- Oil tank of a 5 t toe jack, and also the column that ties the cylinder's top to the valve block.
- Datum: its axis and its foot, which stands on the block's flat seat, 107 mm across. A spigot of 85.2 mm rises 8 mm inside it.
- A cap closes it 176 mm up, with an 85.5 mm spigot reaching 12 mm down.
- The 63.5 mm lifting cylinder stands inside.
- A guide channel 50.8 mm wide is joined along the front, a carrying loop at the rear, 157 mm up.
- The moving hood passes 48 mm ahead of the axis.
- A full lift draws 0.24 l; at least 0.30 l must be on hand, with air above it.
- Loads: 6.7 kNm bending towards the front, 1.5 times that in proof; 101 kN pull when the ram is pumped against its stop.
- Oil-tight; 1,500 a year.

The bending decides the wall, not the oil. S355 tube of 95.25 mm with a 4.76 mm wall fits behind the hood and slips over the block's spigot. Alone it would bear 6.74 kNm / 29,200 mm³ = 231 MPa; the guide channel takes a share. A 3 mm wall would reach 347 MPa at the rated load and yield in proof. The 101 kN pull adds only 75 MPa when it acts.

The tube is turned to length, with a 3.5 mm bevel round the foot that the oil-tight weld fills.

An 8 mm fill hole, 136 mm up at the rear, sets the oil level. The ring round the cylinder has 2,605 mm², and 124 mm of it below the hole holds 0.32 l. The rear keeps the hole clear of the guide, but it is the side pulled in bending, so the hole's edge has to be watched in the proof test.

CAD program (FreeCAD, mm):

```python
"""Reservoir."""

import FreeCAD as App
import Part
from FreeCAD import Vector

SEAT_Z = 50
TANK_D, TANK_T, TANK_TOP, TANK_R, TANK_BEVEL = 95.25, 4.76, 240, 14, 3.5
FILL_D, FILL_Z = 8, 186  # 0.32 l of oil up to the hole, and air enough above it for the stroke
TANK_BORE, SEAM_Z = TANK_D - 2 * TANK_T, TANK_TOP - TANK_R
TANK_L = SEAM_Z - SEAT_Z

fill_hole = Part.makeCylinder(
    FILL_D / 2,
    1 + TANK_T + 3,
    Vector(-TANK_D / 2 - 1, 0, FILL_Z - SEAT_Z),
    Vector(1, 0, 0),
)

shell = Part.makeCylinder(TANK_D / 2, TANK_L)
bottom_edges = [e for e in shell.Edges if e.CenterOfMass.z < 0.001]
shell = shell.makeChamfer(TANK_BEVEL, bottom_edges)
shell = shell.cut(Part.makeCylinder(TANK_BORE / 2, TANK_L + 2, Vector(0, 0, -1)))
shell = shell.cut(fill_hole)

result = shell
Part.show(result)
```
